Four M3 × 25 screws hold a drone's motor from below, and pass through a nylon leg socket on their way. Nylon creeps, so something round each screw must carry the preload past it. Heights are measured down from the metal face that the part presses against.

- Above that face lie 3 mm of metal, then the motor's threads, 5 mm deep. Each screw must use 4 mm of them and no more.
- The nylon has a downward face 17 mm below the datum, which the part must hold up. Below it is a pocket 6.9 mm wide.
- Two of the four holes are 5.2 mm; the other two are reamed to 4.97 mm and must end up without play.
- Preload is 1,000 N a screw, with a 5.5 mm head.
- One part for all four places: 192 a year.

The screw sets the length: 25 − 3 − 4 = 18 mm from head to seat. The sleeve thereby also keeps the screw from going too deep into the motor.

A 5 mm outside diameter serves both kinds of hole. It slips into 5.2 mm and is a press fit of 0.03 mm in 4.97 mm, so one part does for all. A 0.2 mm bevel at the top starts the pressing.

The bore is 3.2 mm. The smallest section is the bevelled end, 4.6 mm outside, which carries 1,000 / 8.6 = 117 MPa. 6061-T6 yields at about 240 MPa.

At the bottom a flange of 6.5 mm, 1 mm thick, reaches under the nylon's face at 17 mm and holds it up. It fits the 6.9 mm pocket and gives the screw's head a full seat.

All of it is round about one axis, so it is drilled, turned and parted off the bar in one chucking.

The part in build123d (millimetres):

```python
"""Screw sleeve. Takes a motor screw's load past the nylon, to the metal face above, and so sets the screw's depth; its flange holds the leg socket.
z = 0 is the screw head's seat; the bevelled end, at z = 18, meets the metal face from which the brief measures down."""

from build123d import *

SLEEVE_D = 5
SLEEVE_BORE = 3.2
SLEEVE_LENGTH = 18
SLEEVE_FLANGE = (6.5, 1)
SLEEVE_BREAK = 0.2
UP = (Align.CENTER, Align.CENTER, Align.MIN)

with BuildPart() as sleeve:
    Cylinder(SLEEVE_D / 2, SLEEVE_LENGTH, align=UP)
    chamfer(sleeve.faces().sort_by(Axis.Z)[-1].edges(), SLEEVE_BREAK)
    Cylinder(SLEEVE_FLANGE[0] / 2, SLEEVE_FLANGE[1], align=UP)
    Hole(SLEEVE_BORE / 2)

result = sleeve.part
```
